Copper contact fingers lose their grip when they run hot. This part lies behind a copper leaf and keeps its three fingers pressed: two grip a 3 mm busbar above, one grips a 3 mm switch blade below. Aim for about 20 N on each finger.

Datum: the middle of the leaf's flat root, on the plane midway between the two facing leaves. The root is 38 mm long and 14 mm high, and its outer face is 3.2 mm off that plane. Two 3 mm rivets pass through it, 12 mm either side of the middle.

The upper fingers are 14 mm wide, centred 12 mm either side; 43 mm up, their outer faces are 1.8 mm off the plane. The busbar pushes them out by a further 1 mm. The lower finger is 18 mm wide and central; 43 mm down, its outer face is 2.7 mm off. Insulating guards stand beside the upper fingers, 6 mm from the plane at their foot and 6.2 mm at their top, 29 mm up.

Each box needs eight, so 32,000 a year.

Three separate forces from one riveted piece means a flat root with three spring fingers. I stamp and form it from 0.6 mm stainless 301 strip; 32,000 a year pays for the tool.

Each upper finger is 14 mm wide and bears 34.5 mm beyond its root bend. At 20 N it sees 20 x 34.5 / (14 x 0.6² / 6) = 821 MPa, which takes hard-rolled spring strip. The lower one, 18 mm wide, sees about 640 MPa at the same force.

Fitted, the fingers bow outward, to 5.5 mm off the middle plane, and return to the copper near its tip. They therefore press where the contact is made. The busbar's 1 mm moves the bow out by about 0.5 mm, to 6 mm, which still clears the guards' tops by 0.2 mm. Each end turns away again, so a smooth knee rubs the copper and not a cut edge.

Bends have an inside radius of 2.4 mm, four times the thickness, against cracking. The shape is the free one, with the fingers further closed than when fitted. A spring formed to the fitted shape misses the 20 N: it gives about 3.5 N on each upper finger and almost nothing on the lower one. With E = 190,000 MPa, 20 N bends an upper finger by 20 x 34.5³ / (3 x 190,000 x 14 x 0.6³ / 12) = 5.7 mm, and the lower one by 4.4 mm. The busbar supplies 1 mm of the 5.7 mm. The free knees therefore stand 4.7 mm further closed above and 4.4 mm below, which takes them 2.9 mm and 1.7 mm past the middle plane. Riveting the root flat on the leaf pushes them back out. The bows come in with them, by about 2 mm: 21 mm up a 34.5 mm finger, a bow moves 0.44 times as far as its knee, and if left at 5.5 mm, fitting would push it out to about 7.6 mm, into the guards.

The model, in FreeCAD:

```python
"""Line spring."""

import math

import FreeCAD as App
import Part
from FreeCAD import Vector

LEAF_T, SPRING_T = 1.2, 0.6
JAW_W, JAW_Y, CLIP_W = 14, 12, 18  # widths of the fingers, and the jaws' place either side of the leaf's middle
BAR_T = 4
ROOT = 14
CONTACT_HOLE = 3.2
# Middle lines of the free fingers; fitted, the leaf holds the knees 4.7 (jaws) and 4.4 (clip) further out
JAW_BACKING = [(3.2, 30), (-2.8, 42.6), (-1.9, 45.9)]
CLIP_BACKING = [(3.2, -30), (-1.6, -42.8), (-0.6, -46)]


def normal(direction):
    """Unit vector square to a direction in the XZ plane."""
    return Vector(0, 1, 0).cross(direction).normalize()


def side(points, offset, radius):
    """Edges of a line with rounded corners, moved sideways by offset, and its two ends."""
    directions = [(b - a).normalize() for a, b in zip(points, points[1:])]
    first = last = points[0] + normal(directions[0]) * offset
    edges = []
    for p, d0, d1 in zip(points[1:-1], directions, directions[1:]):
        half = d0.getAngle(d1) / 2
        setback = radius * math.tan(half)
        middle = p + (d1 - d0).normalize() * (radius / math.cos(half) - radius)
        start = p - d0 * setback + normal(d0) * offset
        end = p + d1 * setback + normal(d1) * offset
        edges.append(Part.LineSegment(last, start).toShape())
        edges.append(Part.Arc(start, middle + normal(d0 + d1) * offset, end).toShape())
        last = end
    end = points[-1] + normal(directions[-1]) * offset
    edges.append(Part.LineSegment(last, end).toShape())
    return edges, first, end


def bent(points, t, radius):
    """Section of a bent strip from its middle line and inside radius."""
    points = [Vector(px, 0, pz) for px, pz in points]
    edges_a, first_a, last_a = side(points, t / 2, radius + t / 2)
    edges_b, first_b, last_b = side(points, -t / 2, radius + t / 2)
    tip = Part.LineSegment(last_a, last_b).toShape()
    foot = Part.LineSegment(first_b, first_a).toShape()
    return Part.Face(Part.Wire(edges_a + [tip] + edges_b[::-1] + [foot]))


shapes = [(JAW_BACKING, JAW_W, -JAW_Y), (JAW_BACKING, JAW_W, JAW_Y), (CLIP_BACKING, CLIP_W, 0)]
t = SPRING_T
radius = 2.4
root_x = BAR_T / 2 + LEAF_T
rivet_y = JAW_Y

x = root_x + t / 2
root_w = 2 * max(y + width / 2 for _, width, y in shapes)
leaf = Part.makeBox(t, root_w, ROOT, Vector(root_x, -root_w / 2, -ROOT / 2))
strips = []
for line, width, y in shapes:
    section = bent([(x, 0), (x, (ROOT / 2 + 2) * (1 if line[0][1] > 0 else -1)), *line], t, radius)
    strip = section.extrude(Vector(0, width, 0))
    strip.translate(Vector(0, y - width / 2, 0))
    strips.append(strip)
leaf = leaf.multiFuse(strips).removeSplitter()
leaf = leaf.makeFillet(1, [e for e in leaf.Edges if abs(e.Length - t) < 1e-4])
for y in (-rivet_y, rivet_y):
    leaf = leaf.cut(Part.makeCylinder(CONTACT_HOLE / 2, 3 * t, Vector(root_x - t, y, 0), Vector(1, 0, 0)))

result = leaf
Part.show(result)
```
